The rear disc of a 380 mm fan wheel joins nine blades to a motor whose turning shell is 114 mm across, with a 146 mm flange that has four M5 threads on a 130 mm circle. Each blade ends in four tabs, 8 x 1.21 mm, at radii of 136, 150, 165 and 180.5 mm from the axis, on an arc of 190 mm radius centred 87 mm off it; the tabs are spread over behind the disc. The wheel turns at 1350 rpm with 1.3 N·m, each blade pulls outward on the disc with about 54 N, and 2,000 are needed a year for filtered-air equipment indoors.

The disc is flat, so it is only laser cut. At 2,000 a year a blanking tool with 36 slots has little to save. Aluminium 5052-H32 keeps the turning mass low and doesn't rust indoors. It is 1.9 mm thick.

The centre hole is 114.4 mm, so the motor's shell centres the disc with 0.2 mm play all round. Four 5.5 mm holes take the M5 screws. The torque loads them with only 1.3 / 0.065 = 20 N in all.

The slots are 8.3 x 1.51 mm, 0.15 mm larger than the tabs on every side. Nine blades can then be dropped in together, and the spread tab heads still cover the slots. A blade's 54 N is shared by four tabs, under 14 N each. About 7 mm of metal remains between the outermost slots and the rim. The play leaves some unbalance, so the wheel is balanced once it is on its motor.

CAD program (CadQuery, mm):

```python
"""Back plate."""

from math import acos, degrees
import cadquery as cq

CLEAR = {3: 3.4, 4: 4.5, 5: 5.5, 6: 6.6}
MOTOR_D = 114
ROTOR_PCD = 130
WHEEL_D = 380
BACK_T = 1.9
BLADE_T = 1.21
BLADES = 9
BLADE_IN, BLADE_OUT, BLADE_R, BLADE_CENTRE = 127, 188, 190, 87  # blade angles of 22 and 27 degrees
TAB_W = 8
TAB_PLAY = 0.15
TABS_AT = (0.16, 0.4, 0.64, 0.88)
HUB_PLAY = 0.2


def turned(angle, r):
    """The place at the radius r, turned by the angle about the origin."""
    return cq.Location((0, 0, 0), (0, 0, 1), angle) * cq.Location((r, 0, 0))


def blade_angle(r):
    """Where the blade's arc reaches the radius r, as an angle about the arc's own centre."""
    return -degrees(acos((r * r - BLADE_R ** 2 - BLADE_CENTRE ** 2) / (2 * BLADE_R * BLADE_CENTRE)))


BLADE_FROM, BLADE_ARC = blade_angle(BLADE_IN), blade_angle(BLADE_OUT) - blade_angle(BLADE_IN)
blade_places = [turned(360 * k / BLADES, BLADE_CENTRE) for k in range(BLADES)]
tab_places = [turned(BLADE_FROM + BLADE_ARC * share, BLADE_R) for share in TABS_AT]
slot_places = [blade * tab for blade in blade_places for tab in tab_places]
SLOT = (BLADE_T + 2 * TAB_PLAY, TAB_W + 2 * TAB_PLAY)

plate = (
    cq.Workplane("XY")
    .circle(WHEEL_D / 2)
    .circle(MOTOR_D / 2 + HUB_PLAY)
    .pushPoints(slot_places)
    .rect(*SLOT)
    .extrude(BACK_T)
    .polarArray(ROTOR_PCD / 2, 0, 360, 4)
    .circle(CLEAR[5] / 2)
    .cutThruAll()
)

result = plate
```
